- Backs up the small circuit board of a USB-C port, so that pushing in a plug doesn't force the board out of its pocket. Allow 20 N, square to the board.
- Datum: drone's centre and floor, nose towards -y, mm.
- Board: 12.4 x 6.2. The centre of its back face is at y -51.1, z 29.6. The board faces up and forward, 38° from vertical.
- Pocket round it: 12.8 x 6.6, running on behind the board in the same direction, open at the bottom.
- Below is a plate with its top at z 26. It is cut away ahead of y -49.5.
- Four 0.6 mm wires leave the board's back, 5.1 to each side of its middle, and go down through that cut-out.
- Yearly need: 3,000.

The push has to travel from a leaning board to a level plate, past four wires. A loose block trapped between the two does it without a fastener.

A central rib, 2.4 mm wide and 6.4 mm deep, touches the board. At 20 N it sees 20 / (2.4 x 6.4) = 1.3 MPa. It is 2.5 mm high and leaves 5 mm free on each side for the wires.

Behind the rib the block widens to 12.4 mm, close to the pocket's width, so it cannot twist. It lies against the pocket's rear wall, with its 0.2 mm of play in front, because the leaning push also drives it backwards.

Its foot is cut level at z 26 and runs back to y -45.2, so 4.3 mm of its length stands on the plate. That flat foot is also the printing face. I print it solid in PETG, without supports.

CAD program (FreeCAD, mm):

```python
"""Port wedge. Fills the pocket behind the port board and stands on the top plate: its rib takes the plug's push, and the lead passes on both sides of it."""

import FreeCAD as App
import Part
from FreeCAD import Vector

DUCT_H = 8.5
STANDOFF_L = 15
PLATE_T = 2.5
PLATE_Z = DUCT_H + STANDOFF_L
DECK_Z = PLATE_Z + PLATE_T
PRINT_PLAY = 0.4
PORT_Y, PORT_Z, PORT_LEAN = -55.7, 35.5, 38  # the middle of the USB-C port's mouth, and the port's lean from vertical in degrees
PORT = App.Placement(Vector(0, PORT_Y, PORT_Z), App.Rotation(Vector(1, 0, 0), PORT_LEAN))
USB_L = 6.5
PORT_BOARD = (12.4, 6.2, 1.0)
WEDGE_RIB_W, WEDGE_RIB_H, WEDGE_HEEL_Y = 2.4, 2.5, -45.2

width, depth, thickness = PORT_BOARD
back = PORT * App.Placement(Vector(0, PRINT_PLAY / 4, -USB_L - thickness), App.Rotation())
wedge_d = depth + PRINT_PLAY / 2
rib = Part.makeBox(WEDGE_RIB_W, wedge_d, WEDGE_RIB_H, Vector(-WEDGE_RIB_W / 2, -wedge_d / 2, -WEDGE_RIB_H))
body = Part.makeBox(width, wedge_d, 10, Vector(-width / 2, -wedge_d / 2, -WEDGE_RIB_H - 10))
wedge = rib.fuse(body).removeSplitter().transformed(back.toMatrix())

# keep what is above the deck and in front of the heel
room = Part.makeBox(40, 40, 40, Vector(-20, WEDGE_HEEL_Y - 40, DECK_Z))
wedge = wedge.common(room).removeSplitter()

result = wedge
Part.show(result)
```
